A robot's upper arm has two beams; this one runs free on bearings at both joints. Two a year.

Origin on the shoulder axis, on the beam's inner face, with z pointing to the other beam; the elbow axis is at (405, 54) mm. At each axis a 20 mm journal carries a 20 × 32 × 7 bearing, put in from the inner face. Three cross bars meet that face, each with two M4 screws 20 mm apart in x, centred at (112, 28), (232, 3) and (354, 22).

Outside, a 3 mm cover is held by M3 at (−33, 0), (44, −20), (162, −2), (210, 1), (328, 9) and (378, 37). Two light boards, 126 × 11, stand 6 mm under it at (103, 25) and (269, 25), on M2 screws 118 apart. Their leads need a 9 mm hole at (186, 10).

Allow 24 N·m of bending, half the stretched arm's. It will be knocked.

Two bearings, lights and wiring have to fit inside one slim beam, so I make it a channel that opens outward under its cover. It is milled from 20 mm 6061 plate; two a year justify no tooling.

Four pockets leave a 3 mm web and edges about 4 mm thick. Midway, that section's second moment is about 98,000 mm⁴, so 24 N·m gives some 6 MPa. The ribs between the pockets carry cover screws.

Both bearing seats are bored from the inner face, 7 mm deep, and end at a lip with a 28 mm opening that stops the outer ring. The cross bars' screw heads sit on the web, inside the channel and out of harm's way. A recess 6 mm deep crosses the ribs for the light boards. The depth tapers from 76 mm at the shoulder toward the elbow, as the bending falls.

The part in CadQuery (millimetres):

```python
"""Far beam."""

from math import radians, tan
import cadquery as cq

THREAD_PITCH = {2: 0.4, 2.5: 0.45, 3: 0.5, 4: 0.7, 5: 0.8, 6: 1.0}
CLEARANCE = {2: 2.4, 2.5: 2.9, 3: 3.4, 4: 4.5, 5: 5.5, 6: 6.6}
LEAD_IN = 0.4
SEATS_6804 = (20.01, 31.98, 7)
ELBOW = (405, 54)
BEAM_THICK = 20
BEAM_HALF = 38
BAR_X = (103, 269)
BAR_Y = 25
LIGHT_BOARD = (126, 11)
LIGHT_SCREWS = 118
LIGHT_DEPTH = 6
BEAM_SCREWS = ((-33, 0), (44, -20), (162, -2), (210, 1), (328, 9), (378, 37))
BEAM_WEB, BEAM_LEAD, BEAM_LEAD_HOLE = 3, (186, 10), 9
CROSS_SCREWS = 20
CROSS_PLACES = ((112, 28), (232, 3), (354, 22))


def tapped(part, points, d, depth, below=0):
    """Tapped holes at the points; a blind one is drilled three pitches deeper."""
    part = on_top(part, points, below).hole(d, depth)
    return on_top(part, points, below).hole(d - THREAD_PITCH[d], depth + 3 * THREAD_PITCH[d])


def seat(part, at, d, depth):
    """A bore with its lead-in."""
    return part.faces("<Z").workplane(origin=(*at, 0)).cskHole(d, d + 2 * LEAD_IN, 90, depth)


def on_top(part, points, below=0):
    """Points on the face that looks up, or on a plane below it."""
    return part.faces(">Z").workplane(offset=-below, origin=(0, 0, 0)).pushPoints(points)


def rounded(points, radius):
    """A polygon with round corners."""
    return cq.Sketch().polygon([*points, points[0]]).vertices().fillet(radius).reset()


def pair(at, pitch):
    return [(at[0] - pitch / 2, at[1]), (at[0] + pitch / 2, at[1])]


def beam_outline():
    h, k, (ex, ey) = BEAM_HALF, BEAM_HALF * tan(radians(22.5)), ELBOW
    return rounded([(-h, -k), (-k, -h), (k, -h), (110, -20), (385, 4), (ex + 22, ey - 9), (ex + 22, ey + 11), (ex + 11, ey + 22), (ex - 13, ey + 22), (352, h), (-k, h), (-h, k)], 6.5)


def cross_screws():
    return [at for place in CROSS_PLACES for at in pair(place, CROSS_SCREWS)]


top = BEAM_THICK
cells = [[(48, -27), (110, -16), (158, -12), (158, 34), (48, 34)], [(166, -11), (206, -7.5), (206, 34), (166, 34)], [(214, -7), (324, 2.5), (324, 34), (214, 34)],
         [(333, 3.5), (383, 8), (387, 22), (372, 30), (333, 34)]]

p = cq.Workplane("XY").placeSketch(beam_outline()).extrude(top)
for cell in cells:
    p = on_top(p, [(0, 0)]).placeSketch(rounded(cell, 4.5)).cutBlind(BEAM_WEB - top)

light = cq.Sketch().rect(BAR_X[1] - BAR_X[0] + LIGHT_BOARD[0] + 8, 16).vertices().fillet(4.5).reset()
p = on_top(p, [(sum(BAR_X) / 2, BAR_Y)]).placeSketch(light).cutBlind(-LIGHT_DEPTH)

for at, room in (((0, 0), 28), (ELBOW, 19.5)):
    p = on_top(p, [at]).hole(2 * room, 11)
    p = on_top(p, [at]).hole(2 * 14)
    p = seat(p, at, *SEATS_6804[1:])

p = on_top(p, cross_screws()).hole(CLEARANCE[4])
p = on_top(p, [BEAM_LEAD]).hole(BEAM_LEAD_HOLE)
p = tapped(p, BEAM_SCREWS, 3, 7)
p = tapped(p, [at for x in BAR_X for at in pair((x, BAR_Y), LIGHT_SCREWS)], 2, 5.5, below=LIGHT_DEPTH)

result = p.mirror("XY")
```
